Four of these hold a hot aluminium plate above a plastic base in a small lab heater.

- Take the plate's underside as zero. The seat in the base is 16 mm below it, in a round socket 6.9 mm wide and 1.2 mm deep.
- An M3 screw passes from the plate down into the base and clamps the stack.
- A felt pad, 3 mm thick with a 6.6 mm hole at each screw, must be held up with its top 0.3 mm below the plate, to leave room for a heating foil.
- The plate runs at 105 °C and may reach 125 °C in a fault. Little heat should pass to the base.
- Pressing on the heater can put 30 N on one spacer.
- Quantity: 16,000 a year.

Heat decides the material. The part touches metal at up to 125 °C while a screw clamps it, so it is glass-filled PPS, which stays stiff there and conducts poorly. At 16,000 a year it is moulded, in a heated tool.

It is a sleeve 16 mm long and 6.3 to 6.7 mm thick. The foot is 6.3 mm and drops into the 6.9 mm socket with 0.3 mm a side. The bore runs from 3.2 to 3.6 mm, which is its draft and clears the M3 screw.

A flange 10 mm wide and 1.5 mm thick lies 3.3 mm below the top. That is the felt's 3 mm plus the 0.3 mm for the foil, and it overlaps the felt's hole by about 1.7 mm all round.

At the foot the section is 21 mm², so 30 N gives only 1.4 MPa.

The part in CadQuery (millimetres):

```python
"""Spacer. z = 0 is the flange's top, which carries the insulation."""

import cadquery as cq

SPACER_D = 6.4
SPACER_H = 16
CLEAR_M3 = 3.4
FOIL_T = 0.3
PAD = (101, 56, 3)

above = PAD[2] + FOIL_T
below = SPACER_H - above
flange_t = 1.5
# radius of the tapered lower barrel where it meets the flange's underside
neck_r = SPACER_D / 2 + 0.15 - 0.2 * flange_t / below

spacer = (
    cq.Workplane("XZ")
    .polyline(
        [
            (CLEAR_M3 / 2 + 0.1, -below),
            (SPACER_D / 2 - 0.05, -below),
            (neck_r, -flange_t),
            (SPACER_D / 2 + 1.8, -flange_t),
            (SPACER_D / 2 + 1.85, 0),
            (SPACER_D / 2, 0),
            (SPACER_D / 2 - 0.05, above),
            (CLEAR_M3 / 2 - 0.1, above),
        ]
    )
    .close()
    .revolve(360, (0, 0), (0, 1))
)

result = spacer
```
